Right side wall of a tank crawler's splash-proof hull; 40 a year. Datum: x rearward from midway between the track axles, z up from the treads.

- Space: x −158 to 184, z 34.5 to 107, 96 to 103 from the centreline.
- Screws, 99 from the centreline: floor M3 at x −140, −72, −20, 37, 84, 124, 174; lid M3 at −155, 13, 181; end walls M2.5 at z 40, 61, 82.
- Drive at (150, 56.6): 41 spigot, four M4 on 50.
- Idler axle at (−150, 55.6), on an M5 hexagon bolt (head 8 × 3.5). For belt changes it slides 15.5 up and back at 45°, worked from outside.
- Track frame: M4 from inside at x −92 and 100, z 47 and 87.
- Tube tie: M3 at (13, 62).
- 4 mm tubes at (−61, 74), (−6, 62), (74, 74), (27, 62), (27, 69), (27, 76), through glued rubber sheets.

Each axle takes up to 606 N, 29 outside the wall.

Threads in all four edges, a bore for the drive's spigot and an undercut slot call for solid metal, so I mill the wall from 7 mm 6061 plate and anodise it. Full thickness is needed only at the axles and along the screws. Elsewhere, pockets from inside leave a 1.5 mm skin with ribs between. Over the floor screws at x −72, −20, 37 and 84 the pockets start at z 44, which leaves 9.5 mm of metal for the threads.

The idler bolt's head runs in a T-slot cut from outside: a 5.2 mm neck under a 2.2 mm lip, over a channel 8.2 wide and 3.7 deep. The head drops in through a 9.6 mm hole at the slot's upper end. Behind the channel 1.1 mm remains, so the hull stays closed when the axle moves. The front end wall's M2.5 hole at z 61 runs toward the channel: drilled 6.4 mm deep like the other five, it would end only 0.1 mm away and could break into it. So I drill this one 5.5 mm deep, with 5 mm of thread from a bottoming tap; that leaves 0.8 mm.

The tubes pass through two openings, 73 × 30 and 63 × 30 mm. The pockets reach beyond them, so that the rubber sheets can be glued to the skin around each.

The model, in CadQuery:

```python
"""Right wall, seen from outside: x forward from midway between the axles, y up from the drive axle (z 56.6 in the brief), z outward from the inner face.
It is drawn as the left wall, with x rearward, and mirrored at the end."""

from math import cos, radians, sin
import cadquery as cq

PITCH = {2: 0.4, 2.5: 0.45, 3: 0.5, 4: 0.7, 5: 0.8, 6: 1, 8: 1.25}  # ISO coarse threads
CLEAR = {2: 2.4, 2.5: 2.9, 3: 3.4, 4: 4.5, 5: 5.5, 6: 6.6}
LEAD_IN = 0.4
AXLE_X = 150
PULLEY_R = 43.6
BELT_BACK = 2
TREAD = 3
BELT_BOW = 8
AXLE_Z = PULLEY_R + BELT_BACK + TREAD + BELT_BOW
FRONT_X, REAR_X, HALF_W = -162, 188, 103
BELLY_Z = 32.5
RIM_Z = 107
FLOOR_T, SIDE_T, END_T, SKIN = 2, 7, 4, 1.5
FLOOR_Z = BELLY_Z + FLOOR_T
INNER_W = HALF_W - SIDE_T
INNER_FRONT, INNER_REAR = FRONT_X + END_T, REAR_X - END_T
MID_X = (FRONT_X + REAR_X) / 2
SCREW_Y = 99
CORNER_SCREW_Z = (40, 61, 82)
LID_SCREW_X = (INNER_FRONT + 3, MID_X, INNER_REAR - 3)
WALL_POCKETS = [(-126, -97, 38, 103), (-150, -110, 82, 103), (-87, 9, 44, 103), (17, 95, 44, 103), (105, 120, 38, 103), (124, 174, 82, 103),
                (-67, -25, 38, 60), (-15, 9, 38, 60), (17, 32, 38, 60), (42, 79, 38, 60), (-110, -70, 54, 80), (80, 120, 54, 80)]
TUBE_SLOTS, SLOT_R = [(-68, 5, 54, 84), (21, 84, 54, 84)], 8
SADDLE_Z = 62
FRAME_SCREWS = [(x, z) for x in (-92, 100) for z in (47, 87)]
CUP_PILOT = 41
CUP_PCD = 50
ECCENTRIC = 1
SLOT_ANGLE = 45
SLOT_ENTRY = (22, 9.6)
SLOT_END, SLOT_LIP, SLOT_NECK, SLOT_HEAD = -1.6, 2.2, 5.2, (8.2, 3.7)  # for the head of an ISO 4017 M5
PAD_MID = 6
PAD_X = 78
BEAM_X = 37
FLOOR_SCREW_X = (-140, PAD_MID - PAD_X, -20, BEAM_X, PAD_MID + PAD_X, 124, 174)


def tap(body, plane, size, depth, points):
    """Blind threads, drilled two pitches deeper."""
    return (
        body.copyWorkplane(plane)
        .pushPoints(points).hole(size, depth)
        .pushPoints(points).hole(size - PITCH[size], depth + 2 * PITCH[size])
    )


def panel(span, radius, depth):
    """A round-cornered block from x0 to x1 and z0 to z1, standing on the inner face."""
    x0, x1, z0, z1 = span
    return (
        cq.Workplane("XY")
        .box(x1 - x0, z1 - z0, depth, centered=False)
        .edges("|Z").fillet(radius)
        .translate((x0, z0 - AXLE_Z, 0))
    )


def up_slot(run, lift=-ECCENTRIC):
    """A place on the idler's T-slot, so far from where it works. The axle lies below the pulley's centre."""
    return run * cos(radians(SLOT_ANGLE)) - AXLE_X, run * sin(radians(SLOT_ANGLE)) + lift


def make_left_wall():
    low, high, line = FLOOR_Z - AXLE_Z, RIM_Z - AXLE_Z, SCREW_Y - INNER_W
    (entry, entry_d), (head_w, head_h) = SLOT_ENTRY, SLOT_HEAD
    slot_mid, slot_run = up_slot((SLOT_END + entry) / 2), entry - SLOT_END

    wall = (
        cq.Workplane("XY")
        .box(INNER_REAR - INNER_FRONT, high - low, SIDE_T, centered=False)
        .translate((INNER_FRONT, low, 0))
    )
    for span in WALL_POCKETS:
        wall = wall.cut(panel(span, 5.5, SIDE_T - SKIN))
    for span in TUBE_SLOTS:
        wall = wall.cut(panel(span, SLOT_R, SIDE_T))

    outside = cq.Workplane("XY", origin=(0, 0, SIDE_T))
    cup_square = CUP_PCD * sin(radians(45))
    wall = (
        wall.copyWorkplane(outside)
        .pushPoints([(AXLE_X, 0)]).cskHole(CUP_PILOT, CUP_PILOT + 2 * LEAD_IN, 90)
        .pushPoints([(AXLE_X + x, y) for x in (-cup_square / 2, cup_square / 2) for y in (-cup_square / 2, cup_square / 2)]).hole(4)
        .pushPoints([slot_mid]).slot2D(slot_run + SLOT_NECK, SLOT_NECK, SLOT_ANGLE).cutBlind(-SLOT_LIP)
        .pushPoints([up_slot(entry)]).hole(entry_d, SLOT_LIP + head_h)
        .pushPoints([(x, z - AXLE_Z) for x, z in FRAME_SCREWS]).hole(CLEAR[4])
        .pushPoints([(MID_X, SADDLE_Z - AXLE_Z)]).hole(3)
    )
    channel = (
        cq.Workplane("XY", origin=(0, 0, SIDE_T - SLOT_LIP - head_h))
        .pushPoints([slot_mid])
        .slot2D(slot_run + head_w, head_w, SLOT_ANGLE)
        .extrude(head_h)
    )
    wall = wall.cut(channel)

    bottom = cq.Workplane("XZ", origin=(0, low, line))
    top = cq.Workplane("ZX", origin=(0, high, line))
    front = cq.Workplane("ZY", origin=(INNER_FRONT, 0, line))
    rear = cq.Workplane("YZ", origin=(INNER_REAR, 0, line))
    wall = tap(wall, bottom, 3, 7, [(x, 0) for x in FLOOR_SCREW_X])
    wall = tap(wall, top, 3, 10, [(0, x) for x in LID_SCREW_X])
    wall = tap(wall, rear, 2.5, 5.5, [(z - AXLE_Z, 0) for z in CORNER_SCREW_Z])
    wall = tap(wall, front, 2.5, 5.5, [(0, z - AXLE_Z) for z in CORNER_SCREW_Z if z != CORNER_SCREW_Z[1]])
    short = [(0, CORNER_SCREW_Z[1] - AXLE_Z)]  # ends before the T-slot's channel; needs a bottoming tap
    return (
        wall.copyWorkplane(front)
        .pushPoints(short).hole(2.5, 5)
        .pushPoints(short).hole(2.5 - PITCH[2.5], 5.5)
    )


result = make_left_wall().mirror("YZ")
```
